The two arms of a door closer fold about this part, 200,000 of which are wanted each year. The lower arm is a steel bar 5 mm thick with a 7.0 mm hole. Heights are from its upper face. A nylon washer with an 8.4 mm bore lies there, 1.6 mm thick. On it stands a plastic bush, up to 13.4 mm, whose bore narrows from 8.4 to 8.2 mm. The upper arm turns on the bush; its top face is at 15.1 mm, with a 90 degree countersink 13 mm wide. The part must keep the upper arm on for good, let it turn freely, and end about level with its top. In a slam, 1,220 N acts sideways at 8.6 mm.

Nobody needs to undo this joint, so I make it a shouldered rivet. An 8 mm shank, 13.8 mm long, runs in the bush. Its shoulder stands on the lower arm, and the 6.8 mm tail goes through the 7.0 mm hole and is set underneath into a head about 10 mm wide and 1.5 mm thick. Because the shoulder takes the setting force, riveting cannot pinch the moving arm.

The top head is 11.5 mm across, with a 90 degree cone underneath to match the countersink. It leaves the upper arm 0.4 mm of end float, and stands only 0.2 mm above its top face.

C10C wire suits both cold heading and riveting. The tail is the weak section: 1,220 N × 8.6 mm is 10.5 N m, and on 6.8 mm diameter that gives about 340 MPa. I count on the work-hardening from heading, and want a slam test to confirm it.

CAD program (FreeCAD, mm):

```python
"""Elbow pin."""

import FreeCAD as App
import Part
from FreeCAD import Vector

ARM_T = 5
PIN_HEAD = 11.5
PIN_HEAD_T = 1.5
HEAD_RECESS = 13
WASHER_T = 1.6
PIN_D = 8
PIN_TAIL = 6.8
HEAD_SINK = 1.7
END_FLOAT = 0.4
FORE_TOP = 6.5
FORE_BOTTOM = -7


def turned(profile):
    """A round body about the Z axis, from (diameter, height) corners."""
    points = [Vector(d / 2, 0, z) for d, z in profile]
    face = Part.Face(Part.makePolygon(points + points[:1]))
    return face.revolve(Vector(0, 0, 0), Vector(0, 0, 1), 360)


PIN_GRIP = WASHER_T + FORE_TOP - FORE_BOTTOM - HEAD_SINK + END_FLOAT
PIN_CONE = HEAD_RECESS - 2 * HEAD_SINK  # the head's underside is a cone of 90 degrees from this diameter
PIN_PROFILE = [(PIN_TAIL, 0), (PIN_D, 0), (PIN_D, PIN_GRIP), (PIN_CONE, PIN_GRIP),
               (PIN_HEAD, PIN_GRIP + (PIN_HEAD - PIN_CONE) / 2), (PIN_HEAD, PIN_GRIP + PIN_HEAD_T - 0.4),
               (PIN_HEAD - 0.8, PIN_GRIP + PIN_HEAD_T), (PIN_D, PIN_GRIP + PIN_HEAD_T),
               (PIN_TAIL, PIN_GRIP + PIN_HEAD_T - 0.5), (0, PIN_GRIP + PIN_HEAD_T - 0.5)]

tail = -ARM_T - PIN_HEAD_T

result = turned([(0, tail), (PIN_D, tail), (1.5 * PIN_TAIL, -ARM_T), (PIN_TAIL, -ARM_T), *PIN_PROFILE])
Part.show(result)
```
